This part closes the clean-air chamber behind a robot's dust bin and carries the fan on top of it.

Zero is the fan's axis at the chamber's rim, y forward, z up.
- Chamber: inside radius 32, and 64 wide forward to the bin's well; wall 2 mm.
- Three screw bosses at radius 42, at 20°, −20° and 200° from the right, tops at z 0, cored for 2.9 mm thread-forming screws.
- Fan: 140 g, 15,000 rpm, underside at z 4, inlet 32 across, ears over the bosses. A foam ring, 34 inside, 48 outside and 3 thick, seals it.
- The well's wall, with its bin side at y 37.7 at the rim and leaning 0.6° away from the bin as it rises, has a notch 62 wide at its foot, 62.3 at the rim and 62.9 at its top, open from z −15 to its top at z 30. The bin's rubber seal slides down that wall and rests on it up to z 18, so above the chamber's rim the notch must be shut and smooth. Below the rim the air comes through it.

With the bin out a child can reach in: no gap over 5 mm toward the fan's blades. Its casing is closed but for inlet and outlet. Suction 2 kPa. 200,000 a year.

A 2 mm deck lies on the chamber's rim. Outside the fan's inlet, suction presses it down with about 0.002 × 3,100 = 6 N, so it helps the joint.

Three posts, 2 mm high, meet the fan's ears at z 4. That leaves 2 mm for the 3 mm foam ring, which is squeezed by a third and seals. One screw at each post goes through fan and mount into the boss below.

Over the inlet I mould five bars, 2 mm wide with 4 mm slots, which keep fingers out. They cover about a third of the 34 mm hole. That loss is the price of having no switch.

At the front a 2 mm wall rises to z 22.5 and closes the notch that far, flush with the well and above the seal's highest line. Its top edge is bevelled to lead the seal over. Its ends alone would leave gaps: the wall narrows as it rises and the notch widens, so the slit at each end grows from 0.15 mm at the rim to 0.5 mm at the seal's highest line. Together that is about 2 × 18 × 0.34 = 12 mm², through which the fan would draw air past the bin. Ends that follow the notch are no way out: the mould's halves would shut on each other at under 1°, where they need 3°, and ends only 0.05 mm too wide on each side would wedge in the notch and hold the deck 0.05 / tan 0.6° = 5 mm off the rim. So once the fan is screwed down, both slits are filled from the bin's side with neutral-cure silicone sealant, from the rim to the wall's top, and wiped flush. The bin stays out until the sealant has cured, or its seal would stick there. Whoever lifts the mount off later has to cut the sealant and renew it.

Everything points up or down, so ABS in a straight-pull injection mould does it without slides.

The model, in CadQuery:

```python
"""Fan mount, in the robot's coordinates: the brief's zero is at (0, FAN_Y, PLENUM_TOP), which is (0, -106, 34)."""

import math
import cadquery as cq

DRAFT = 0.6  # on every face along a pull
BIG_CLEAR = 3.2
CORNER_R = 1  # inside corners between walls
FLOOR_TOP = 13
WELL_Y = (-68.1, -3.4)
FILTER_Z = (19.2, 47)
FAN_Y = -106
FAN_Z = (38, 58)
FAN_EARS = (20, -20, 200)
FAN_EAR_R = 42
PLENUM_X, PLENUM_TOP, FAN_INLET = 32, 34, 34
FAN_BARS, FAN_BAR_W, FAN_BAR_PITCH = 5, 2, 6  # across the inlet: they keep fingers from the impeller while the bin is out


def slope(rise, angle=DRAFT):
    return rise * math.tan(math.radians(angle))


def polar(r, angle, about=(0, 0)):
    return about[0] + r * math.cos(math.radians(angle)), about[1] + r * math.sin(math.radians(angle))


FAN_SCREWS = [polar(FAN_EAR_R, a, (0, FAN_Y)) for a in FAN_EARS]


def level(z):
    return cq.Workplane("XY", origin=(0, 0, z))


def block(x0, x1, y0, y1, z0, z1):
    """A drafted block, full size at level z0."""
    return level(z0).center((x0 + x1) / 2, (y0 + y1) / 2).rect(x1 - x0, y1 - y0).extrude(z1 - z0, taper=DRAFT)


def ear(angle, at):
    """A drafted arm that narrows from the fan's axis to the round end at a screw."""
    hub, hub_r, end_r = (0, FAN_Y), 12, 4
    side = math.degrees(math.acos((hub_r - end_r) / FAN_EAR_R))
    return (
        level(PLENUM_TOP)
        .moveTo(*polar(hub_r, angle - side, hub))
        .lineTo(*polar(end_r, angle - side, at))
        .threePointArc(polar(end_r, angle, at), polar(end_r, angle + side, at))
        .lineTo(*polar(hub_r, angle + side, hub))
        .close()
        .extrude(top - PLENUM_TOP, taper=DRAFT)
    )


top, crest, inner = PLENUM_TOP + 2, FILTER_Z[1] + 9.5, WELL_Y[0] - slope(PLENUM_TOP - FLOOR_TOP)

grille = (
    cq.Sketch()
    .circle(FAN_INLET / 2)
    .rarray(FAN_BAR_PITCH, 1, FAN_BARS, 1)
    .rect(FAN_BAR_W, FAN_INLET + 2, mode="s")
    .reset()
    .vertices()
    .filter(lambda corner: abs(corner.Center().y) > FAN_BAR_W)
    .fillet(CORNER_R)
    .reset()
)

# deck
deck_r, deck_end = PLENUM_X + 2, WELL_Y[0] - 2.3
mount = (
    level(PLENUM_TOP)
    .moveTo(-deck_r, FAN_Y)
    .threePointArc((0, FAN_Y - deck_r), (deck_r, FAN_Y))
    .lineTo(deck_r, deck_end)
    .lineTo(-deck_r, deck_end)
    .close()
    .extrude(top - PLENUM_TOP, taper=DRAFT)
)
for angle, at in zip(FAN_EARS, FAN_SCREWS):
    mount = mount.union(ear(angle, at))
mount = mount.union(block(-PLENUM_X + 1, PLENUM_X - 1, WELL_Y[0] - 4, inner, PLENUM_TOP, top))

# shuts the well's notch from the chamber's rim to just above the seal; silicone sealant fills the slits at its ends
mount = mount.union(block(-PLENUM_X + 1, PLENUM_X - 1, inner - 2, inner, PLENUM_TOP, crest))

# leads the bin's lip seal over the top of the wall
lead_y = inner - slope(crest - PLENUM_TOP)
mount = mount.cut(
    cq.Workplane("YZ")
    .polyline([(lead_y + 0.1, crest - 2.4), (lead_y + 0.1, crest), (lead_y - 0.8, crest)])
    .close()
    .extrude(PLENUM_X, both=True)
)

# screw bosses and their holes
mount = mount.union(level(top).pushPoints(FAN_SCREWS).circle(7 / 2).extrude(FAN_Z[0] - top, taper=DRAFT))
mount = mount.cut(
    level(PLENUM_TOP).pushPoints(FAN_SCREWS).circle(BIG_CLEAR / 2).extrude(FAN_Z[0] - PLENUM_TOP, taper=-DRAFT)
)

# fan inlet
mount = mount.cut(
    cq.Workplane("XY", origin=(0, FAN_Y, PLENUM_TOP)).placeSketch(grille).extrude(top - PLENUM_TOP, taper=-DRAFT)
)

result = mount
```
